A wire feeder of up to 10 kg rides on a welding robot's elbow, on a bracket, and this is the bracket's bottom plate. It is screwed to a milled aluminium pad with four M6 threads, 44 mm apart lengthwise and 60 mm across. From the centre of that pattern, two upright steel cheeks, 4 mm thick and 84 mm long, stand lengthwise on the plate, centred on the pattern; their inner faces are 50 mm to the left and 42 mm to the right. From the same centre, a step up to 2 mm high bounds the pad 46 mm to the front, and the edge of a sheet cover stands 1 mm above the pad 57 mm to the left. The elbow tips over as the arm moves, so the feeder, with its centre of mass some 130 mm above the plate, at times hangs out sideways from it. The screws must stay reachable between the cheeks. A year's need is 1,500.

The worst pull comes with the elbow tipped by 90°: 10 × 9.81 × 0.13 = 12.8 N m, or 145 N on each of two screws 44 mm away from the other pair. A flat 4 mm plate carries that. It matches the cheeks' thickness, so both sides of each weld heat alike.

The plate is 91 × 107 mm with 4 mm corner radii. It stands out 3 mm beyond the cheeks' front ends, 4 mm beyond their rear ends, 5 mm beyond the right cheek's outer face and 2 mm beyond the left one's. The 5 mm give the right cheek's weld a ledge. The 2 mm are too narrow for a 3 mm fillet, and the cover leaves no room for more, so the left cheek is welded along its inner face, 20 mm from the nearest holes' centres. With 4 mm at the front too, the plate's edge would have no gap to the pad's step and could ride up on it; the 3 mm leave a gap of 1 mm, and the screws' holes let the plate shift by only 0.3 mm. Four 6.6 mm holes take the M6 screws. The nearest cheek is 12 mm from a hole's centre, so a 10 mm screw head keeps 7 mm of room.

S235 is laser cut in one pass with its holes and welds readily. Paint comes after welding, since heat would burn it off.

The model, in build123d:

```python
"""Feeder foot. x runs to the rear and y to the right; the screw pattern's centre is at (84, 2), and the underside at z = 0."""

from build123d import *

CLEARANCE = {3: 3.4, 4: 4.5, 5: 5.5, 6: 6.6, 8: 9, 10: 11, 12: 13.5, 16: 18}


def grid(width, height, centre=(0, 0)):
    return [(centre[0] + i * width / 2, centre[1] + j * height / 2) for i, j in ((-1, -1), (1, -1), (1, 1), (-1, 1))]


def rounded(corners):
    """A polygon of corners (x, y) or (x, y, radius)."""
    if sum(a[0] * b[1] - a[1] * b[0] for a, b in zip(corners, [*corners[1:], corners[0]])) < 0:
        corners = corners[::-1]
    with BuildSketch() as sketch:
        Polygon(*[corner[:2] for corner in corners], align=None)
        for x, y, *radius in corners:
            if any(radius):
                fillet(sketch.vertices().sort_by_distance((x, y, 0))[0], radius[0])
    return sketch.sketch


def oblong(x0, y0, x1, y1, radius=0):
    return [(x0, y0, radius), (x1, y0, radius), (x1, y1, radius), (x0, y1, radius)]


def disc(diameter, *centres):
    with BuildSketch() as sketch:
        with Locations(*(centres or [(0, 0)])):
            Circle(diameter / 2)
    return sketch.sketch


FEEDER_FOOT_SCREWS = grid(44, 60, (84, 2))


def cut_plate(outline, thickness, *openings):
    with BuildPart() as part:
        extrude(outline, thickness)
        for opening in openings:
            extrude(opening, thickness, mode=Mode.SUBTRACT)
    return part.part


BRACKET_SHEET = 4

# The front edge keeps 1 mm from the pad's step, which is at x = 38
result = cut_plate(rounded(oblong(39, -54, 130, 53, 4)), BRACKET_SHEET, disc(CLEARANCE[6], *FEEDER_FOOT_SCREWS))
```
